Feeds two pumps from the bottom of a drone's spray tank, houses the strainer between them, and serves as the drain. 2,000 a year.

Datum: where the pumps' common axis (y) crosses the outlet's axis (x, level, toward the tank). z is up.
- Tank: upright face at x = 59. A rubber grommet of 22.2 mm bore sits in it on the x axis, with a 2 mm flange outside and its inner end at x = 66.
- Four M4 inserts in that face at y = ±15.5, z = 22 and 40, standing 0.8 mm proud. Their spacing scatters by about 1.1 mm.
- Pumps: 24 mm inlet stubs end at y = ±24. M32 × 1.5 union nuts and 24 × 2 O-rings hold and seal them at y = ±44. Each pump weighs about 0.6 kg.
- Strainer: 24 mm across, from x = −40 to 16, under a third such nut.
- Flow: 14 L/min. The pumps can't start on trapped air.
- Crop chemicals; jolts on landing.

Four passages meet here, so I mould the body round four side cores: two for the pumps, one for the strainer, one for the feed. PP-GF30 resists the chemicals and is stiff enough to carry the pumps. The three M32 × 1.5 threads are cut on a lathe afterwards.

- The feed is 16.6 mm across at the strainer. 14 L/min flows there at 1.1 m/s, so little suction is lost. It widens toward the tank, so its roof rises that way and air bubbles out. Not all of it: the strainer's chamber is 3.7 mm higher than the feed's mouth, and keeps about 2 mL of air up there. The 18 mm ways to the pumps flood to 8.3 mm above their axis, which is 99% of their section, so the pumps still start on liquid.
- A 23 mm spigot, 12 mm long, pushes into the grommet and spreads it against the tank's hole.
- A foot 4.4 mm thick takes four M4 screws above the spigot. Its 5.3 mm holes allow for the scatter. Two small heels below bear on the tank, so the pumps' weight can't tip the body.
- Each pump seat tapers by about half a degree, and its nut draws the stub tight.
- Pockets above and below leave a 3 mm web, so that the block has no thick lumps that sink.

The part in CadQuery (millimetres):

```python
"""Pump manifold. It is also the strainer's housing, and with the strainer out the tank's drain. Its spigot is pushed into the tank's grommet, and its foot hangs on four inserts."""

import math
import cadquery as cq

NOOK = 1.2
RIB_NOOK = 0.8
X, Y = cq.Vector(1, 0, 0), cq.Vector(0, 1, 0)
BOTH = (-1, 1)


def tan(angle):
    return math.tan(math.radians(angle))


def oblong(x0, x1, half, start, height, radius, draft=0.6):
    """A block with rounded corners that narrows as it rises."""
    face = cq.Sketch().rect(x1 - x0, 2 * half).vertices().fillet(radius)
    return cq.Workplane("XY", origin=((x0 + x1) / 2, 0, start)).placeSketch(face).extrude(height, taper=draft)


def post(at, along, d, length):
    """A round boss, pin or hole that starts at a point with diameter d."""
    return cq.Solid.makeCylinder(d / 2, length, cq.Vector(at), along)


def nooks(body):
    """The sharp inside corners."""
    solid = body.solids().val()
    found = []
    for edge in solid.Edges():
        faces = edge.ancestors(solid, "Face").Faces()
        if len(faces) != 2 or edge.Length() < 0.01:
            continue
        middle = edge.positionAt(0.5)
        a, b = [face.normalAt(middle) for face in faces]
        # beside an inside corner there is material, beside an outside corner there is none
        if math.degrees(a.getAngle(b)) > 45 and solid.isInside(middle + (a - b) * 0.01):
            found.append(edge)
    return found


PUMP_AT = (-45, 184)
SPOUT_X = 14
PUMP_STAND = SPOUT_X - PUMP_AT[0]
OUTLET_SCREWS = [(k * 15.5, z) for k in BOTH for z in (22, 40)]
OUTLET_HOLE = 5.3
INSERT_PROUD = 0.8
MANIFOLD_HALF = 25
MANIFOLD_HIGH = 24
SPIGOT_END = 44
SPIGOT_D = 32
MANIFOLD_FOOT, MANIFOLD_HEEL = (-18, 45), (16, -13)  # the foot's lower and upper edge, and where its two heels bear on the tank
INLET_D = 24
WAY_D = 18
O_RING_SEAT = (27.4, 2.7)
OUTLET_SPIGOT, OUTLET_FLANGE, FOOT_THICK = (23, 12), 2, 4.4
FILTER_END = 40
FILTER_SEAT = 16
MANIFOLD_SOLE = PUMP_STAND - OUTLET_FLANGE


def manifold_cores():
    """For the two pumps, the strainer and the feed. The feed widens toward the tank, so that air bubbles out and the pumps flood."""
    def socket(way, end, floor):
        seat = post(way * (end - O_RING_SEAT[1]), way, O_RING_SEAT[0], 65)
        return seat.fuse(cq.Solid.makeCone(INLET_D / 2 - 0.02, INLET_D / 2 + 90 * tan(0.55), 90, way * floor, way))

    chamber = socket(X * -1, FILTER_END, -FILTER_SEAT)
    sides = [
        socket(Y * k, SPIGOT_END, MANIFOLD_HALF - 1).fuse(
            cq.Solid.makeCone(WAY_D / 2, WAY_D / 2 + MANIFOLD_HALF * tan(0.6), MANIFOLD_HALF, cq.Vector(0, 0, 0), Y * k)
        )
        for k in BOTH
    ]
    feed = cq.Solid.makeCone(WAY_D / 2 - 0.7, WAY_D / 2 - 0.7 + 110 * tan(0.55), 110, X * FILTER_SEAT, X)
    pins = [post((MANIFOLD_SOLE - FOOT_THICK - 0.5, y, z), X, OUTLET_HOLE, 20) for y, z in OUTLET_SCREWS]
    return [chamber, *sides, feed, *pins]


def foot_face(z):
    """The drafted face on which the screws' heads bear."""
    return MANIFOLD_SOLE - FOOT_THICK + (z - OUTLET_SCREWS[0][1]) * tan(0.6)


foot, front, (low, high) = MANIFOLD_SOLE, SPIGOT_END - MANIFOLD_HALF - FILTER_END, MANIFOLD_FOOT
side = (
    cq.Workplane("XZ", origin=(0, 30, 0))
    .polyline([
        (front, 17), (0, MANIFOLD_HIGH), (foot - 34, MANIFOLD_HIGH), (foot - 8, high), (foot, high),
        (foot, low), (foot - 12, low), (0, -MANIFOLD_HIGH), (front, -17),
    ])
    .close()
    .extrude(60)
)
side = side.edges("|Y").filter(lambda edge: abs(edge.Center().x) < 0.01).fillet(6)
side = side.edges("|Y and <X").fillet(2)
d, long = OUTLET_SPIGOT

half = oblong(front, foot + 3, MANIFOLD_HALF, 0, high, 2)
pocket = oblong(front + 4, foot_face(high + 1), MANIFOLD_HALF - 4, -high - 1, high + 1 - 1.5, 1.5)
manifold = half.union(half.mirror("XY")).intersect(side).cut(pocket).cut(pocket.mirror("XY"))

for k in BOTH:
    manifold = manifold.union(post((foot, k * MANIFOLD_HEEL[0], MANIFOLD_HEEL[1]), X, 4, OUTLET_FLANGE))
manifold = manifold.union(post((0, -MANIFOLD_HALF + 1, 0), Y, WAY_D + 7, 2 * MANIFOLD_HALF - 2))
for k in BOTH:
    manifold = manifold.union(post((0, k * (MANIFOLD_HALF - 4), 0), Y * k, SPIGOT_D, SPIGOT_END - MANIFOLD_HALF + 4))
manifold = manifold.union(post((-FILTER_END, 0, 0), X, SPIGOT_D, FILTER_END + FILTER_SEAT + 3))
manifold = manifold.union(post((0, 0, 0), X, WAY_D + 6, foot - 1))
spigot = (
    cq.Workplane("XY", origin=(foot, 0, 0))
    .polyline([(0, 0), (0, d / 2 + 0.12), (long - 2, d / 2), (long, d / 2 - 1), (long, 0)])
    .close()
    .revolve(360, (0, 0, 0), (1, 0, 0))
)
manifold = manifold.union(spigot)
for y, z in OUTLET_SCREWS:
    manifold = manifold.union(post((foot, y, z), X, 9, OUTLET_FLANGE - INSERT_PROUD))
for core in manifold_cores():
    manifold = manifold.cut(core)

pocketed = [
    edge for edge in nooks(manifold)
    if front + 2 < edge.positionAt(0.5).x < foot - 2 and abs(edge.positionAt(0.5).y) < MANIFOLD_HALF - 4
]
manifold = manifold.newObject(
    [edge for edge in pocketed if (edge.Length() > 30 if edge.geomType() == "LINE" else 10 < edge.Length() < 60)]
).fillet(RIB_NOOK)
manifold = manifold.newObject(
    [edge for edge in nooks(manifold) if edge.geomType() == "ELLIPSE" and edge.Length() > 20]
).fillet(NOOK)  # the three threaded spigots
manifold = manifold.newObject(
    [edge for edge in nooks(manifold) if edge.positionAt(0.5).x > foot - 1 and edge.Length() > math.pi * d]
).fillet(RIB_NOOK)

result = manifold
```
